Each drive pod has a white plastic cover, and we want a raised orange accent down its middle, so that the four pods read as one family. It is decoration and carries no load, but it is the outermost point of the machine and will brush against chairs and door frames.

Positions are from the joint's axis, down the pod. The pod has a round head 110 mm across, a waist of 94, a belly of 116 near 170 mm down, and a hollow lower end. The flat top of its cover runs on the centre line from 37 mm above the axis to 225 mm below, and is 58 mm wide at the waist. The cover's skin is 2.5 mm thick. A recess of up to 1 mm may be sunk in it to match your outline.

We use 240 a year.

Orange acrylic sheet has its colour all the way through, so a scratch doesn't show white and nothing needs paint. Laser cutting suits 240 flat pieces a year and lets the outline change at no cost.

The outline repeats the pod in small. It has a round head 24 mm across on the joint's axis, narrows to 17 at the waist, swells to 25 over the belly and ends in a 14 mm round. It runs from 12 mm above the axis to 218 below, which leaves 7 mm of flat cover beyond its lower end.

The sheet is 3 mm thick. One millimetre sits in the recess, where the edge places the strip for gluing and takes sideways knocks, and 2 mm stand proud. The cover keeps 1.5 mm of skin beneath.

The model, in CadQuery:

```python
"""Trim strip."""

import math
import cadquery as cq


def symmetric(half):
    """An outline is a list of discs (x, y, radius) that a taut string runs round, anticlockwise; a negative radius is hollow. This adds the half beyond the x axis."""
    return half + [(x, -y, r) for x, y, r in reversed(half) if y]


STRIP = symmetric([(0, 0, 12), (70, -608.5, -600), (165, 187.5, 200), (211, 0, 7)])
STRIP_T = 3


def headings(discs):
    """The direction of the straight from each disc to the next."""
    return [math.atan2(b[1] - a[1], b[0] - a[0]) - math.asin((b[2] - a[2]) / math.dist(a[:2], b[:2])) for a, b in zip(discs, discs[1:])]


def wrap(disc, arrive, leave):
    """The angle through which the line turns on a disc."""
    return (leave - arrive) % math.tau if disc[2] > 0 else -((arrive - leave) % math.tau)


def rim(disc, heading):
    return disc[0] + disc[2] * math.sin(heading), disc[1] - disc[2] * math.cos(heading)


def outline(discs):
    """Straights and arcs in turn."""
    ring = discs + discs[:2]
    ways = headings(ring)
    path = cq.Workplane("XY").moveTo(*rim(discs[0], ways[0]))
    for disc, arrive, leave in zip(ring[1:], ways, ways[1:]):
        middle = arrive + wrap(disc, arrive, leave) / 2
        path = path.lineTo(*rim(disc, arrive)).threePointArc(rim(disc, middle), rim(disc, leave))
    return path.close()


result = outline(STRIP).extrude(STRIP_T)
```
